- Closes a small gear train, carries one end of its middle shaft and centres the motor.
- Datum: the case's four posts, on the motor's axis. Heights run toward the motor.
- Posts at (±18.4, ±18.4) mm. Those at (18.4, 18.4) and (-18.4, -18.4) have M3 threads; the other two have 3 mm dowels that stand out 3.5 mm.
- The middle shaft's bush is 8 mm outside, at (2.64, -13.75). Its flange lies under the datum and its body reaches 6 mm up.
- Motor: a 38.06 mm pilot, its tip at 6.5 mm, its flange face at 8.5 mm. Its pinion, 7.9 mm across, passes through the centre.
- Room: 53.9 mm between walls, and 31 mm from the axis to the corner columns. The posts are milled flat only out to 30.2 mm from the axis; beyond that they stand 0.4 mm higher.
- In a jam the bush carries 325 N.
- 6,000 a year.

The mesh between motor and middle shaft depends on how truly two holes lie: the motor's register and the bush's seat. One piece holds both, and they are cut in one set-up with the dowel holes. A die casting in A380 gives the rest of the shape at this volume.

The plate is 3 mm thick and 52.5 mm square, with its corners cut to 59.6 mm across: at 29.8 mm from the axis they stay on the posts' milled flats, and clear of the columns. A 44 mm ring rises to 8.2 mm, which leaves 0.3 mm to the motor's flange, so the motor seats on the case and not here. The register is 38.1 mm across and 2.2 mm deep.

The same cut faces the 13 mm bush boss at 6 mm, the full length of the bush's body. In the centre a 10 mm hole lets the pinion through. Two 3.4 mm holes take the screws and two of 3.02 mm slip over the dowels.

CAD program (CadQuery, mm):

```python
"""Bearing plate."""

import math
import cadquery as cq

BOLT_CIRCLE = 70
CORNERS = [(sx * BOLT_CIRCLE / 8**0.5, sy * BOLT_CIRCLE / 8**0.5) for sx, sy in ((1, 1), (-1, 1), (-1, -1), (1, -1))]
STOCK, LEAD = 0.4, 0.4  # left for machining; lead-in chamfers
LOW_CORE_DRAFT = 3
CLEAR = {3: 3.4, 4: 4.5}
DOWEL_SLIP = 3.02
SHIFT = 0.3
PINION_TEETH, WHEEL_TEETH = 14, 42
FIRST_M, SECOND_M, RACK_M = 0.5, 0.6, 1
FIRST_CENTRES, SECOND_CENTRES = (m * (PINION_TEETH + WHEEL_TEETH) / 2 for m in (FIRST_M, SECOND_M))
RACK_FLAT = 6
RACK_PITCH_Y = RACK_FLAT - RACK_M
OUT_Y = RACK_PITCH_Y + RACK_M * (PINION_TEETH / 2 + SHIFT)
MID_ANGLE = -math.degrees(math.acos((FIRST_CENTRES**2 + OUT_Y**2 - SECOND_CENTRES**2) / (2 * FIRST_CENTRES * OUT_Y)))
MID = (FIRST_CENTRES * math.cos(math.radians(MID_ANGLE)), FIRST_CENTRES * math.sin(math.radians(MID_ANGLE)))
PIVOT_BUSH_D = 8
MID_BOSS_D = 13
POST_CIRCLE = 52
POSTS = [(x * POST_CIRCLE / BOLT_CIRCLE, y * POST_CIRCLE / BOLT_CIRCLE) for x, y in CORNERS]
PLATE_SCREWS, PLATE_DOWELS = POSTS[0::2], POSTS[1::2]
PLATE_W, PLATE_DIAGONAL, PLATE_T, PLATE_RING_D, PLATE_H, PLATE_SEAT_Z, PLATE_HOLE = 52.5, 59.6, 3, 44, 8.2, 6, 10
PILOT_D = 38.1


def slope(degrees):
    return math.tan(math.radians(degrees))


def turned(profile):
    """A body of revolution about Z from (radius, z) points."""
    return cq.Workplane("XZ").polyline(profile).close().revolve(360, (0, 0, 0), (0, 1, 0))


def seat(d, depth, lead=LEAD):
    """A flat-bottomed bore with a lead-in, sunk from z = 0."""
    return turned([(0, 0), (d / 2 + lead, 0), (d / 2, -lead), (d / 2, -depth), (0, -depth)])


def bearing_plate_casting():
    plan = (
        cq.Sketch()
        .rect(PLATE_W, PLATE_W)
        .rect(PLATE_DIAGONAL, PLATE_DIAGONAL, angle=45, mode="i")
        .reset()
        .vertices()
        .fillet(3)
    )
    core_r = PILOT_D / 2 - STOCK
    ring = turned([
        (core_r - (PLATE_H - PLATE_T) * slope(4.5), PLATE_T),
        (PLATE_RING_D / 2 + 0.3, PLATE_T),
        (PLATE_RING_D / 2, PLATE_H),
        (core_r, PLATE_H),
    ])
    boss = turned([
        (0, PLATE_T),
        (MID_BOSS_D / 2 + 0.3, PLATE_T),
        (MID_BOSS_D / 2, PLATE_SEAT_Z + STOCK),
        (0, PLATE_SEAT_Z + STOCK),
    ])
    return (
        cq.Workplane("XY", origin=(0, 0, -STOCK))
        .placeSketch(plan)
        .extrude(PLATE_T + STOCK, taper=LOW_CORE_DRAFT)
        .union(ring)
        .union(boss.translate((*MID, 0)))
        .edges("%CIRCLE")
        .filter(lambda e: abs(e.Center().z - PLATE_T) < 1e-4 and e.radius() > 4)
        .fillet(0.6)
    )


underside = cq.Workplane("XY", origin=(0, 0, -2 * STOCK)).box(
    PLATE_DIAGONAL, PLATE_DIAGONAL, 2 * STOCK, centered=(True, True, False)
)
plate = bearing_plate_casting().cut(underside)

# register for the motor's pilot
plate = plate.cut(seat(PILOT_D, PLATE_H - PLATE_SEAT_Z).translate((0, 0, PLATE_H)))

for points, d, depth in (
    ([MID], PIVOT_BUSH_D, PLATE_SEAT_Z),
    ([(0, 0)], PLATE_HOLE, PLATE_T),
    (PLATE_SCREWS, CLEAR[3], PLATE_T),
    (PLATE_DOWELS, DOWEL_SLIP, PLATE_T),
):
    bore = seat(d, depth, 0.3).rotate((0, 0, 0), (1, 0, 0), 180)
    for x, y in points:
        plate = plate.cut(bore.translate((x, y, 0)))

result = plate
```
